A ferrite core must sit square on the end of a narrow circuit board, inside a sensor's barrel. Distances run backward from the core's back face.

- Core: 7.8 mm across, with a 1.4 mm central bore 3.8 mm long. Two opposite slots, 1.8 mm wide, run from 2.4 mm off the axis outward.
- Board: 0.8 mm thick. Its tip is 5 mm wide, ends 1.2 mm behind the core and widens to 8 mm at 3.7 mm, with 0.5 mm radii in the corners.
- When the front cap is fitted, it pushes the core to its final place. The joint with the board must slide up to 0.4 mm either way and then stay put until resin sets.
- Room: 8.1 mm across beside the core, 9.1 mm further back.
- Two coil leads and the resin must pass forward and back.
- 100,000 a year.

The joint has to slip once and then hold, so the board is gripped by ribs and not by the whole socket. The socket is 5.3 x 1 mm at its floor and 2.2 mm deep, with 0.8 mm walls there. Four tapered ribs stand 0.7 mm apart at its floor, against a 0.8 mm board, and 0.78 mm apart at the mouth, so the grip builds up gently.

The plate is 0.8 mm thick, which leaves the tip 0.4 mm short of the floor. The socket ends 3 mm behind the core. After 0.4 mm of travel backward it still clears the board's rounded shoulders by about 0.2 mm.

In front, a 1.2 mm peg, 1.6 mm high, centres the core with 0.1 mm of play a side for glue. The plate matches the core's 7.8 mm and repeats its two slots for leads and resin.

Glass-filled PBT keeps the small ribs stiff. All faces draw along one axis, and the gate sits on the peg's tip, which stands free in the core's bore.

CAD program (build123d, mm):

```python
"""Core holder. Its origin is on the floor of the socket, which the board's tip does not reach.

Z points forward; the core's back face is at Z = 0.8.
"""

from build123d import *

draft_angle = 0.5
corner_r = 0.2
mould_play = 0.2
board_play = 0.3
core_d = 7.8
post_bore = 1.4
lead_slot_w, lead_slot_r = 1.8, 2.4
holder_wall, socket_h, peg_h = 0.8, 2.2, 1.6
rib_r, rib_pitch, rib_tight = 0.3, 3, 0.1
board_t = 0.8
tip_w = 5


def lead_slots():
    """Two slots through core and holder, for the coil's leads and the resin."""
    with BuildSketch() as slots:
        with PolarLocations(lead_slot_r + core_d / 2, 2, 90):
            RectangleRounded(core_d, lead_slot_w, 2 * corner_r)
    return slots.sketch


slot_l, slot_w = tip_w + board_play, board_t + mould_play
with BuildPart() as holder:
    with BuildSketch():
        Circle(core_d / 2)
        add(lead_slots(), mode=Mode.SUBTRACT)
    extrude(amount=holder_wall)
    # peg that centres the core
    with BuildSketch(Plane.XY.offset(holder_wall)):
        Circle((post_bore - mould_play) / 2)
    extrude(amount=peg_h, taper=2 * draft_angle)
    # socket for the board
    with BuildSketch():
        RectangleRounded(slot_l + 2 * holder_wall, slot_w + 2 * holder_wall, holder_wall)
    extrude(amount=-socket_h, taper=2 * draft_angle)
    fillet(holder.faces().filter_by(Plane.XY).sort_by(Axis.Z)[1].inner_wires().edges(), corner_r)
    with BuildSketch():
        Rectangle(slot_l, slot_w)
    extrude(amount=-socket_h, taper=-2 * draft_angle, mode=Mode.SUBTRACT)
    # tapered ribs grip the board until the resin locks it
    with BuildSketch():
        with GridLocations(rib_pitch, board_t - rib_tight + 2 * rib_r, 2, 2):
            Circle(rib_r)
    extrude(amount=-socket_h, taper=2 * draft_angle)

result = holder.part
```
